This part ends the welded column of a testing machine and carries the top plate, from which the specimen hangs. Datum: ball screw axis, y to the rear, in mm.

- Below: a tube 150 wide with walls of 6, from y -39 to 61. The plate's top is 20 above the tube's end.
- Top plate: M12 screws at (±52, -18) and (±45, 40), entering 17.5; 6 mm dowels at (±24, 42). It holds the screw's upper bearing, which must line up with the lower one.
- The ball screw is lowered through with its nut on; the nut's flange is 62 in diameter.
- Two stop posts hang below at (±47, 1), on M10 screws from above, whose heads may not stand above the top face.
- Side covers 157 apart: M4 at y 2 and 54. Bellows strip at y -54: M4 at x ±30. All at mid-height.
- Load: 4.9 kN down at y -150; in a fault, 4.8 kN up on each post.
- Needed: 200 a year.

The pull hangs 150 mm in front of the screw and tries to tip the top plate forward. If it tips over the tube's front edge, the lever is 111 mm, against 79 mm to the rear screws. These then hold 4,900 x 111/79/2 = 3.4 kN each, or 41 N/mm2 in an M12. Twenty millimetres of plate give them full thread.

I mill the plate from S235, 157 x 121 x 20 mm, and weld it to the tube. Its top and the dowel holes are finished after welding, in line with the lower bearing's seat. The dowel holes are 0.02 mm under size, so the pins stay in this plate.

A 64 mm hole passes the nut's flange with 1 mm all round. In a fault the posts bend what is left beside it: 4,800 x 25/(57 x 20 x 20/6) = 32 N/mm2.

Counterbores 11 mm deep sink the post screws' heads below the top plate. Covers and bellows use blind M4 threads in the edges.

The part in build123d (millimetres):

```python
"""Head plate. z = 0 is its underside; y = 0 lies 60 in front of the ball screw's axis, so y here is the brief's y plus 60."""

import math
from build123d import *

UP = (0, 0, 1)
DOWN = (0, 0, -1)
RIGHT = (1, 0, 0)
REAR = (0, 1, 0)
SIDES = (-1, 1)
ON_FACE = (Align.CENTER, Align.CENTER, Align.MIN)
PITCH = {3: 0.5, 4: 0.7, 5: 0.8, 6: 1, 8: 1.25, 10: 1.5, 12: 1.75}
CLEAR = {3: 3.4, 4: 4.5, 5: 5.5, 6: 6.6, 8: 9, 10: 11, 12: 13}
SHEET = 1.5
DRILL_POINT = 140
DOWEL_D = 6
DOWEL_FIT = 0.02
COLUMN_W = 160
COLUMN_D = 130
SIDE_X = COLUMN_W / 2
INSIDE_X, INSIDE_FRONT, INSIDE_REAR = SIDE_X - SHEET, 6, COLUMN_D - 2 * SHEET
SCREW_Y = 60
HEAD_T = 20
WAY_X = 47
STOP_POSTS = [(s * WAY_X, 61) for s in SIDES]
POST_BOLT_BORE = 18
POST_BOLT_SINK = 11
COVER_THREAD = 10
STRIP_THREAD = 9
NUT_PASSAGE = 64
TOP_BOLTS, TOP_DOWELS = [(s * x, y) for x, y in ((52, 42), (45, 100)) for s in SIDES], [(s * 24, 102) for s in SIDES]
COVER_SCREW_Y = (62, 114)
END_SCREW_X = 30


def facing(point, way):
    """The place at a point, with its z axis along a way."""
    return Plane(origin=point, x_dir=REAR if abs(way[0]) == 1 else RIGHT, z_dir=way).location


def at_height(places, z):
    return [(x, y, z) for x, y in places]


def outline(corners, plane=Plane.XY):
    """A sketch through corners (u, v), or (u, v, radius) where they are rounded."""
    with BuildSketch() as sketch:
        with BuildLine():
            Polyline(*[c[:2] for c in corners], close=True)
        make_face()
        for u, v, radius in (c for c in corners if len(c) == 3):
            fillet(sketch.vertices().sort_by_distance((u, v, 0))[0], radius)
    return plane * sketch.sketch


def both_sides(corners):
    """A half outline and its mirror image about u = 0."""
    return corners + [(-c[0], *c[1:]) for c in reversed(corners)]


def bosses(places, way, d, length, mode=Mode.ADD):
    with Locations(*[facing(p, way) for p in places]):
        Cylinder(d / 2, length, align=ON_FACE, mode=mode)


def holes(places, way, d, depth):
    bosses(places, way, d, depth, Mode.SUBTRACT)


def tapped(places, way, d, depth):
    """Blind threads; the core hole runs on three pitches and ends in the drill's point."""
    core, drilled = d - PITCH[d], depth + 3 * PITCH[d]
    holes(places, way, d, depth)
    holes(places, way, core, drilled)
    with Locations(*[facing(p, way) * Pos(Z=drilled) for p in places]):
        Cone(core / 2, 0, core / 2 / math.tan(math.radians(DRILL_POINT / 2)), align=ON_FACE, mode=Mode.SUBTRACT)


def column_inside():
    x, clip = INSIDE_X, 3
    return outline(both_sides([(x - clip, INSIDE_FRONT), (x, INSIDE_FRONT + clip), (x, INSIDE_REAR - clip), (x - clip, INSIDE_REAR)]))


def edge_threads(cover_z, strip_x, strip_z):
    """The M4 threads for covers and bellows in the plate's edges, as (places, way, depth)."""
    sides = [([(s * INSIDE_X, y, cover_z) for y in COVER_SCREW_Y], (-s, 0, 0), COVER_THREAD) for s in SIDES]
    return sides + [([(s * strip_x, INSIDE_FRONT, strip_z) for s in SIDES], REAR, STRIP_THREAD)]


with BuildPart() as part:
    extrude(column_inside(), HEAD_T, UP)
    holes([(0, SCREW_Y, 0)], UP, NUT_PASSAGE, HEAD_T)  # the ball screw goes in with its nut on
    holes(at_height(TOP_BOLTS, 0), UP, 12, HEAD_T)  # M12
    holes(at_height(TOP_DOWELS, 0), UP, DOWEL_D - DOWEL_FIT, HEAD_T)
    holes(at_height(STOP_POSTS, 0), UP, CLEAR[10], HEAD_T)
    holes(at_height(STOP_POSTS, HEAD_T), DOWN, POST_BOLT_BORE, POST_BOLT_SINK)
    for places, way, depth in edge_threads(HEAD_T / 2, END_SCREW_X, HEAD_T / 2):
        tapped(places, way, 4, depth)

result = part.part
```
